Two upright sheets flank the evaporation boat in a vacuum coater and keep its vapour from spreading sideways. They need a foot on the chamber's base plate, under the boat.

Datum: the plate's top below the boat's centre, with x along the boat.

- The plate has two M4 holes at x = ±15 mm, 10 mm deep.
- The sheets are 1 mm thick. Their inner faces stand 18 mm either side of the middle, and each has two holes for M3 at x = ±28 mm, 7 mm up.
- The electrodes' collars, 20 mm across, stand at x = ±50 mm.
- Copper jaws at up to 12 V hang over the foot with their undersides at 25 mm. The foot is earthed and must stay well clear.
- Pressure is 1e-5 mbar, and the boat above glows.
- The foot and its sheets come out together for cleaning.
- Yearly number: 30.

The foot holds two sheets 36 mm apart, so a plain block of that width does it, with the sheets screwed to its sides. It is milled from 6061 flat bar, which suits 30 a year.

- **Length:** 74 mm. The collars leave 80 mm between them, so there are 3 mm free at each end.
- **Height:** 12 mm. That leaves 3.5 mm of metal above the M3 threads and 13 mm of space under the live jaws.
- **Sheets:** four M3 holes, 8 mm deep, two in each side. They are blind, so they take drilled screws, which let the trapped air out.
- **Plate screws:** two holes with counterbores 8 mm wide and 7 mm deep. The heads lie 3 mm below the top, and 5 mm of metal stays under them. An M4 x 12 screw then reaches 7 mm into the plate. The plate's holes are blind as well, with 3 mm left under the screw, so these two screws are drilled too.

With boat and jaws off, the two plate screws are reached from above between the sheets, and the whole set lifts out in one piece.

CAD program (OpenSCAD, mm):

```openscad
// Baffle base.

$fn = 96;

clear_4 = 4.5;  // clearance hole for M4
baffle_base = [74, 36, 12];
baffle_screw = 28;
eps = 0.01;

length = baffle_base[0];
width = baffle_base[1];
height = baffle_base[2];

// Through hole with a counterbore, going down from the origin
module counterbore_hole(d, bore_d, bore_depth, through) {
    translate([0, 0, -through - eps])
        cylinder(d = d, h = through + 2 * eps);
    translate([0, 0, -bore_depth])
        cylinder(d = bore_d, h = bore_depth + eps);
}

// Blind hole, going up from the origin
module drill(d, depth) {
    translate([0, 0, -eps])
        cylinder(d = d, h = depth + eps);
}

difference() {
    translate([-length / 2, -width / 2, 0])
        cube([length, width, height]);

    for (x = [-15, 15])
        translate([x, 0, height])
            counterbore_hole(clear_4, 8, 7, height);

    for (x = [-baffle_screw, baffle_screw], side = [-1, 1])
        translate([x, side * width / 2, height / 2 + 1])
            rotate([side * 90, 0, 0])
                drill(3, 8);
}
```
